Left thigh frame for a 55 kg walking robot; 50 a year. Origin: hip centre; x forward, y outward, z up.

- **Yaw drive**, on z: 110 mm flange rests on z −99.5; 68 mm body hangs to −130.5. Six M5 on 101 mm at 45, 90, 135, 225, 270, 315° from forward; 5 mm dowel at 180°. A loose cable coil, 47 mm across, lies beneath.
- **Knee drive**, along y at z −292: 100 mm flange seats against y −6 from outside; 82 mm body runs inward. Six M5 on 91 mm, same angles from a line 15° forward of up; 5 mm dowel at 0°.
- **Shank**: swings −15 to 135°. Its bridge spans x −20 to 42 when straight, from 52 mm off the knee axis. Provide metal stops 1° beyond.
- **Fuse block**: two M3 on the inner side, x 2 and 32, z −202.
- **Covers**: M3 from behind, z −122 and −214. The knee cup takes two M3 in the knee ring's inner face, on 91 mm, 35° forward of up and 15° behind down. They leave radius 59 mm round yaw, 56 round the knee.

Peak knee torque: 330 N m.

Two precise drive seats at right angles and 330 N m call for one stiff piece. I mill it from 7075-T6 and anodise it.

The yaw drive sits on a 10 mm ring. Two rails, 12 mm thick and 70 mm apart, pass its 68 mm body and leave an open window for the cable coil. They join in a neck 36 mm wide, which leads to a 12 mm ring behind the knee drive's flange. If only a 38 mm width of that 12 mm web took the full torque, bending would give 330 N m / 2,888 mm³ = 114 MPa, well below 7075's strength.

A rim 5 mm thick and 111 mm across stands round the flange, 0.5 mm clear of it. It is cut away where the shank's bridge swings, and its ends are the stops. At peak torque the front one takes 330 N m / 0.054 m = 6.1 kN on 80 mm², and the rear one 330 N m / 0.050 m = 6.6 kN on 87 mm²: about 76 MPa each.

The front stop sets the rim's thickness and the slope of its face. A face along the square front of the shank's bridge would lie oblique and take 330 N m / 0.034 m = 9.7 kN, of which 7.5 kN would bend the rim outward, 12.5 mm above the web. Even shared by 50 mm of a 3 mm rim, that is 94 N m / 75 mm³ = 1,250 MPa, and 7075 yields at about 500. So the pocket round the flange is only 101 mm wide, and the face lies on a line through the knee axis, 65° forward of down. Then 6.1 kN runs along the rim; its curve turns 115 N/mm of that outward, which is at most 345 MPa at the root.

The rear stop keeps a face along the back of the bridge, which pushes 2.5 kN outward. The neck's corner begins 10 mm behind it, and even alone holds that at 25 N m / 100 mm³ = 250 MPa.

The shank must meet the front stop flat. I ask its designer to cut the bridge's front corner back to the line through the knee axis that lies 49° forward of down when the knee is straight, from the inner side out to y 20. That takes up to 4.4 mm off the corner. Left square, it would strike the stop at −11°, inside the knee's range.

Inside corners are 6.5 mm or more, for a 12 mm cutter.

The part in build123d (millimetres):

```python
"""Left thigh frame."""

import math
from dataclasses import dataclass, replace
from functools import cache
from build123d import *

THIGH = 380
ROLL_DROP = 88
KNEE_Z = ROLL_DROP - THIGH  # the knee, below the hip roll axis
HIP_SEAM = -68
RANGES = {  # from standing; positive is forward, outward or bending
    "hip pitch": (-70, 110), "hip roll": (-62, 80), "hip yaw": (-81, 206), "knee": (-15, 135), "ankle pitch": (-39, 39), "ankle roll": (-15, 15),
    "shoulder pitch": (-160, 170), "shoulder roll": (-22, 140), "arm yaw": (-150, 150), "elbow": (-15, 131),
    "finger": (0, 90), "thumb swing": (0, 90), "thumb curl": (0, 90),
}
BEARING_FIT = 0.012
PITCH = {2: 0.4, 2.5: 0.45, 3: 0.5, 4: 0.7, 5: 0.8, 6: 1, 8: 1.25, 10: 1.5}
CORNER = 6.5
LEAD_IN = 0.5


@dataclass(frozen=True)
class Module:
    """A hollow joint module. z is its axis, z = 0 the face of its output flange, and the motor lies below."""
    name: str
    flange_d: float  # reducer and housing flange
    body_d: float  # h7 pilot of the motor housing
    bolt: float  # mounting screws: thread, circle, z of their heads' seat, length; length of the two that keep the reducer on
    bolt_circle: float
    seat: float
    bolt_length: float
    keeper_length: float
    gear_length: float
    flange_t: float
    out_d: float  # output flange: diameter, pilot, thread, circle, length and places of its screws
    pilot_d: float
    out_bolt: float
    out_circle: float
    out_length: float
    out_angles: tuple
    hub_r: float  # the link's hub on it: radius, thickness, grip under the screw heads
    hub_t: float
    grip: float
    spline_d: float
    stator_d: float
    rotor_d: float
    stack: float
    shaft_d: float  # bore of the 67 series rotor bearings, and their outside
    bearing_d: float
    board_d: float
    encoder_d: float  # the rotor's encoder ring
    lead_d: float  # sleeve of the motor's leads
    dowel_length: float  # the dowel through the housing's flange, and its place on the bolt circle
    dowel_angle: float
    drive_pin_r: float  # place of the dowel in the output flange
    plug: tuple = (9.5, 4.5, 5.7)  # the harness plugs, or the pads of a pigtail: length, offset from the middle, height of the harness over the board
    roller: float = 3  # half the diagonal of the output bearing's rollers
    cover_h: float = 6.9
    opening: float = 20  # in the cover
    magnet_t: float = 1.5  # height of the output's encoder ring

    mount = property(lambda m: -m.gear_length - m.flange_t)
    wall = property(lambda m: -m.gear_length - END_WALL)
    stack_top = property(lambda m: m.wall - WINDING - 1)
    stack_end = property(lambda m: m.stack_top - m.stack)
    shield = property(lambda m: m.stack_end - WINDING - 1)
    rear = property(lambda m: m.shield - SHIELD_T)
    board_top = property(lambda m: m.rear - BOARD_T)
    tube_end = property(lambda m: m.board_top - TUBE_OUT)
    length = property(lambda m: m.cover_h - m.board_top)
    journal_d = property(lambda m: m.shaft_d + BEARING_FIT)
    tube_d = property(lambda m: m.shaft_d - 3)
    out_screws = property(lambda m: ring(m.out_circle, m.out_angles))
    board_screws = property(lambda m: ring(m.board_d - 5.4, (60, 180, 300)))
    register = property(lambda m: m.spline_d + 1)  # the reducer's pilot on the housing
    spigot_d = property(lambda m: m.bolt_circle - m.bolt - 4)  # the output bearing's pilot in the ring gear, just inside the screws
    dowel = property(lambda m: ring(m.bolt_circle, [m.dowel_angle])[0])
    dowel_out = property(lambda m: (m.dowel_length - m.flange_t) / 2)
    drive_pin = property(lambda m: (0, -m.drive_pin_r))
    dowel_fit = property(lambda m: m.bolt + DOWEL_PLAY)
    drive_pin_fit = property(lambda m: m.out_bolt + DOWEL_PLAY)
    lead_hole_d = property(lambda m: m.lead_d + 0.5)
    lead_hole = property(lambda m: ring(m.board_d - m.lead_d - 3.5, [LEAD_ANGLE])[0])  # for the motor's leads
    cable_z = property(lambda m: m.board_top - m.plug[2])  # the harness lies at this level behind the board
    inner_plug = property(lambda m: (m.board_d / 2 - 2 - m.plug[0], m.plug[1], m.cable_z))
    outer_plug = property(lambda m: (m.board_d / 2 - 2, -m.plug[1], m.cable_z))
    pads = property(lambda m: (m.board_d / 2 - 3 - m.plug[0] / 2, 0, m.cable_z))
    fan_pads = property(lambda m: (m.board_d / 2 - 4, -7.7, m.cable_z))


END_WALL = 2.5
WINDING = 3
SHIELD_T = 5.5
BOARD_T = 1.6
TUBE_OUT = 2
LEAD_ANGLE = 140
DOWEL_PLAY = 0.02
MOUNT_ANGLES = (45, 90, 135, 225, 270, 315)
SIX_SCREWS, TEN_SCREWS = tuple(range(0, 360, 60)), tuple(angle for angle in range(0, 360, 30) if angle % 180 != 90)
SMALL = Module("Small", 70, 56, 3, 63, -5.5, 25, 20, 22, 4, 44, 20, 4, 33, 10, SIX_SCREWS, 23, 7.5, 3, 50, 50, 32, 10, 17, 23, 51, 35, 4, 12, 180, 16.5)
MEDIUM = Module("Medium", 84, 68, 4, 76, -8.5, 30, 20, 24, 5, 56, 26, 5, 43, 12, SIX_SCREWS, 29, 11, 5, 62, 60, 38, 14, 20, 27, 51, 35, 4, 14, 180, 21.5, magnet_t=2.5)
LARGE = Module("Large", 100, 82, 5, 91, -7.5, 35, 25, 28, 5, 70, 32, 6, 55, 12, TEN_SCREWS, 36, 12, 5, 72, 76, 54, 24, 25, 32, 77, 45, 8, 16, 0, 21.5, plug=(10, 2.7, 2.6), cover_h=5, opening=26, magnet_t=3)
YAW = replace(MEDIUM, name="Yaw", flange_d=110, bolt=5, bolt_circle=101, seat=-6, bolt_length=35, keeper_length=25, flange_t=7.5, out_d=80, out_bolt=6, out_circle=64,
              out_angles=(40, 70, 110, 140, 220, 250, 290, 320), hub_r=41, hub_t=12, dowel_length=16, drive_pin_r=32, roller=4)
KNEE_FACE = 27
RING_T = {SMALL: 8, MEDIUM: 10, YAW: 10, LARGE: 12}
UP = (0, 0, 1)
FORWARD = (1, 0, 0)
BACK = (-1, 0, 0)
OUTWARD = (0, 1, 0)
INWARD = (0, -1, 0)
HIP_YAW_SEAT = Plane((0, 0, HIP_SEAM), FORWARD, UP)
KNEE_SEAT = Plane((0, KNEE_FACE, KNEE_Z), UP, OUTWARD).rotated((0, 15, 0))
THIGH_HALF, THIGH_RAIL, THIGH_BACK = 18, 47, -6  # frame: half thickness, outside of its rails, back of its neck
SHANK_FRONT = 42
KNEE_STOP_R, KNEE_OVERRUN = 55.5, 1  # the rim on the thigh frame whose ends stop the shank, and how far past its range
CUT = Mode.SUBTRACT
HANGING = (Align.CENTER, Align.CENTER, Align.MAX)
FAR = 250


def side(y):
    """A plane for outlines in (x, z); extrusions from it run toward -y."""
    return Plane.XZ.offset(-y)


def level(z):
    return Plane.XY.offset(z)


def ring(circle, angles):
    return [(circle / 2 * math.cos(math.radians(a)), circle / 2 * math.sin(math.radians(a))) for a in angles]


def both(spots):
    """Spots (u, v) and their mirror images in u."""
    return [(way * u, v) for u, v in spots for way in (1, -1)]


def figure(corners, grow=0):
    """A face through corners (u, v) or (u, v, radius), grown outward by grow."""
    points = [c[:2] for c in corners]
    if sum(a[0] * b[1] - a[1] * b[0] for a, b in zip(points, points[1:] + points[:1])) < 0:
        points.reverse()
    face = Face(Wire.make_polygon(points))
    for u, v, radius in (c for c in corners if len(c) == 3):
        face = face.fillet_2d(radius, [face.vertices().sort_by_distance((u, v, 0))[0]])
    return Face(face.outer_wire().offset_2d(grow, Kind.INTERSECTION)) if grow else face


def inside_corners(sketch):
    """The corners of a sketch that a milling cutter leaves round."""
    face = sketch.faces()[0]
    return [v for v in face.vertices() if sum(face.is_inside(Vector(v) + Vector(*step)) for step in ring(0.2, range(2, 360, 10))) > 19]


def prism(plane, corners, amount, grow=0):
    return Solid.extrude(plane * figure(corners, grow), plane.z_dir * amount)


def drill(plane, spots, d, depth):
    """Holes into the work, from a plane whose z points out of it."""
    with Locations(plane), Locations(*spots):
        Cylinder(d / 2, depth, align=HANGING, mode=CUT)


def tap(plane, spots, thread, depth):
    """Blind tapped holes: the thread to depth, and the tap drill two pitches further."""
    drill(plane, spots, thread, depth)
    drill(plane, spots, round(thread - PITCH[thread], 1), depth + 2 * PITCH[thread])


def lead_in(plane, d):
    """The chamfer at the mouth of a bore."""
    with Locations(plane):
        Cone(d / 2 - LEAD_IN, d / 2 + LEAD_IN, 2 * LEAD_IN, align=HANGING, mode=CUT)


def dowel_hole(m, face):
    drill(face, [m.dowel], m.dowel_fit, math.ceil(m.dowel_out + 1.5))


def socket(m, seat, depth=None, thickness=None):
    """H7 bore, dowel hole and tapped holes where a link's ring carries a module."""
    drill(seat.offset(m.mount), [(0, 0)], m.body_d, depth or thickness or RING_T[m])
    lead_in(seat.offset(m.mount), m.body_d)
    dowel_hole(m, seat.offset(m.mount))
    drill(seat.offset(m.mount), ring(m.bolt_circle, MOUNT_ANGLES), m.bolt, thickness or RING_T[m])


def facing(way, origin):
    """A plane at origin whose z is way; spots on it are (y, z) when it faces forward or back, and (x, z) when it faces sideways, up to their sign."""
    return Plane(origin, Vector(UP).cross(Vector(way)), way)


def make_ring(bore, outside, top, height):
    with BuildPart() as washer:
        with BuildSketch(level(top)):
            Circle(outside / 2)
            Circle(bore / 2, mode=CUT)
        extrude(amount=-height)
    return washer.part


THIGH_SCREWS = [(-THIGH_RAIL, 0, -122), (THIGH_BACK, 0, -214)]
KNEE_CUP_SCREWS = ring(LARGE.bolt_circle, (-20, 180))
KNEE_STOP_SLOPE = math.tan(math.radians(49))  # the front stop and the shank's edge meet on a line through the knee axis, this far forward of down on the shank
KNEE_BRIDGE = [(-20, -30), (-20, -84), (SHANK_FRONT, -84), (SHANK_FRONT, -SHANK_FRONT / KNEE_STOP_SLOPE), (30 * KNEE_STOP_SLOPE, -30)]  # from the shank's hub across to its middle, with its front corner cut back to that line
FUSE_SEAT = facing(INWARD, (17, -THIGH_HALF, -191))
FUSE_SCREWS = both([(15, -11)])


@cache
def make_thigh_frame():
    top, mount = HIP_SEAM + YAW.mount, KNEE_FACE + LARGE.mount
    r, under, (straight, bent) = YAW.flange_d / 2, top - RING_T[YAW], RANGES["knee"]
    with BuildPart() as frame:
        with BuildSketch(side(THIGH_HALF)) as profile:
            add(figure([(-r, under), (-r, top), (r, top), (r, under), (THIGH_RAIL, under), (THIGH_RAIL, -160, 60), (30, KNEE_Z + 45), (30, KNEE_Z), (THIGH_BACK, KNEE_Z),
                        (THIGH_BACK, -175), (-THIGH_RAIL, -132, 12), (-THIGH_RAIL, under)]))
            with Locations((0, KNEE_Z)):
                Circle(KNEE_STOP_R)
            fillet(inside_corners(profile.sketch_local), CORNER)
            add(figure([(-35, under, CORNER), (35, under, CORNER), (35, -160, 20), (24, -184, CORNER), (10, -176, CORNER), (-35, -130, CORNER)]), mode=CUT)
        extrude(amount=2 * THIGH_HALF)
        add(make_ring(2 * r, FAR, top, RING_T[YAW] + 2), mode=CUT)
        with BuildSketch(level(top)):
            Circle(r)
        extrude(amount=-RING_T[YAW])
        drill(KNEE_SEAT, [(0, 0)], LARGE.flange_d + 1, -LARGE.mount)  # close round the flange, so that the rim is 5 thick and bears the stops' push
        for angle in (straight - KNEE_OVERRUN, 30, 85, bent + KNEE_OVERRUN):  # the rim is cut away where the shank swings, and its ends are the stops
            add(Pos(0, 0, KNEE_Z) * Rot(0, angle, 0) * prism(side(THIGH_HALF), KNEE_BRIDGE, THIGH_HALF - mount), mode=CUT)
        socket(YAW, HIP_YAW_SEAT, top + 133)
        socket(LARGE, KNEE_SEAT)
        tap(Plane((0, mount - RING_T[LARGE], KNEE_Z), KNEE_SEAT.x_dir, INWARD), KNEE_CUP_SCREWS, 3, 8)
        drill(facing(BACK, THIGH_SCREWS[0]), [(0, 0)], 3, THIGH_RAIL - 34)
        tap(facing(BACK, THIGH_SCREWS[1]), [(0, 0)], 3, 9)
        tap(FUSE_SEAT, FUSE_SCREWS, 3, 8)
    return frame.part


result = make_thigh_frame()
```
